Camera, lift and tether plug onto a sewer crawler through one kind of fixed socket. Datum: the wall that carries it, z outward.

- Wall: 18 mm bore, at least 6.5 mm deep, and four M2.5 threads, 4.7 mm deep, at 13 mm radius and 45 degrees to the vertical.
- Plug: an 18 mm spigot with its own O-ring, entering to z = 4.5, and a flange that seats at z = 12. A hand ring, 42 mm outside, pulls it home on an M36 × 1 thread that starts at z = 8.5.
- Contact insert: 12 mm diameter, 5 mm long, front at z = 4.2, with a 2 mm lug at 5.5 mm radius and 0 degrees.
- Two 2 mm pins at 13 mm radius stand out 5.2 mm and code the plug: at 0 and 160 degrees for 12 V, 0 and 270 for 96 V. Angles run counter-clockwise from the top, seen from outside.
- Pull: 1,000 N. Water: 10 m.
- 450 a year.

One part for both voltages keeps stock simple, so I drill all three pin holes, at 0, 160 and 270 degrees, and the fitter chooses two.

It is turned from stainless 303, which threads cleanly and needs no plating that a hand ring would wear off. The M36 × 1 thread runs from a relief near the wall to z = 12. On the wall side a spigot of 18 mm with a groove for a 15 × 1.5 O-ring seals in the bore. On the plug side an 18 mm bore with a chamfered mouth takes the plug's O-ring.

Four M2.5 screws carry the pull, 250 N each, which is 74 MPa in the thread. Their heads sink 6 mm deep so that the plug's flange can seat on the end face; 6 mm of steel remain under them. The insert sits in a 12 mm pocket with a keyway for its lug, and a 10.5 mm hole leads the wires through.

The part in FreeCAD (millimetres):

```python
"""Socket; x points up."""

import math
import FreeCAD as App
import Part
from FreeCAD import Vector

CLEAR = {1.6: 1.8, 2: 2.2, 2.5: 2.7, 3: 3.2, 4: 4.5, 5: 5.5, 6: 6.6}
CAP_HEAD = {1.6: (3, 1.5), 2: (3.8, 1.5), 2.5: (4.5, 2), 3: (5.5, 2.5), 4: (7, 3), 5: (8.5, 4), 6: (10, 5)}  # ISO 4762: head, key
LEAD = 0.4  # lead-in chamfers
COUPLING_THREAD = 36
SOCKET_L = 12
SPIGOT_D, SPIGOT_L, SPIGOT_GROOVE, INSERT_D = 18, 5, (1.6, 3.6), 12  # the groove's sides from the tip
SOCKET_RELIEF = (3, 5)
SOCKET_CIRCLE = 13  # radius of its screws and its key pins
KEY_PIN = (2, 10)
KEY_OUT = 5.2
CAMERA_KEYS, TETHER_KEYS = (0, 160), (0, 270)  # the 96 V plug fits no 12 V socket
INSERT_L = 5
INSERT_GAP = 0.3
WIRE_WAY = 10.5
KEYWAY_R = 5.5
KEYWAY_D = 2
SOCKET_SCREWS = [(SOCKET_CIRCLE * math.cos(math.radians(a)), SOCKET_CIRCLE * math.sin(math.radians(a))) for a in (45, 135, 225, 315)]
MATE = 4.5
SOCKET_SEAT = MATE - INSERT_GAP - INSERT_L


def polar(r, angle, centre=(0, 0)):
    return centre[0] + r * math.cos(math.radians(angle)), centre[1] + r * math.sin(math.radians(angle))


def outline(*points):
    """A face through points (u, v)."""
    corners = [Vector(u, 0, v) for u, v in points]
    return Part.Face(Part.makePolygon(corners + corners[:1]))


def drill(places, d, depth):
    return [Part.makeCylinder(d / 2, depth, p - Vector(0, 0, depth)) for p in places]


def counterbore(places, m, sunk, depth):
    wide = math.ceil(2 * CAP_HEAD[m][0] + 0.7) / 2
    return drill(places, wide, sunk) + drill(places, CLEAR[m], depth)


def spigot(tip):
    """From the tip of an 18 mm spigot to past its groove for a 15 x 1.5 O-ring."""
    r, root, (a, b) = SPIGOT_D / 2 - 0.02, SPIGOT_D / 2 - 1.2, SPIGOT_GROOVE
    return [(r - 0.5, tip), (r, tip + 0.8), (r, tip + a), (root, tip + a), (root, tip + b), (r, tip + b)]


def keyway(low, high):
    """For the lug of a contact insert."""
    return drill([Vector(KEYWAY_R, 0, high)], KEYWAY_D, high - low)


r, relief, inside, insert_r, floor = COUPLING_THREAD / 2, COUPLING_THREAD / 2 - 0.8, SPIGOT_D / 2, INSERT_D / 2, MATE - INSERT_GAP
# it has the holes of both codings
profile = outline((WIRE_WAY / 2, -SPIGOT_L), *spigot(-SPIGOT_L), (inside - 0.02, 0), (r - 0.3, 0), (r, 0.3), (r, SOCKET_RELIEF[0]), (relief, SOCKET_RELIEF[0]), (relief, SOCKET_RELIEF[1]), (r, SOCKET_RELIEF[1]), (r, SOCKET_L - 0.7), (r - 0.7, SOCKET_L),
                  (inside + 0.6, SOCKET_L), (inside, SOCKET_L - 1), (inside, floor), (insert_r + LEAD, floor), (insert_r, floor - LEAD), (insert_r, SOCKET_SEAT), (WIRE_WAY / 2, SOCKET_SEAT))
socket = profile.revolve(Vector(0, 0, 0), Vector(0, 0, 1), 360)
holes = keyway(SOCKET_SEAT, floor)
holes += counterbore([Vector(x, y, SOCKET_L) for x, y in SOCKET_SCREWS], 2.5, 6, SOCKET_L)
holes += drill([Vector(*polar(SOCKET_CIRCLE, a), SOCKET_L) for a in sorted({*CAMERA_KEYS, *TETHER_KEYS})], KEY_PIN[0] + 0.05, KEY_PIN[1] - KEY_OUT)
for hole in holes:
    socket = socket.cut(hole)

result = socket
Part.show(result)
```
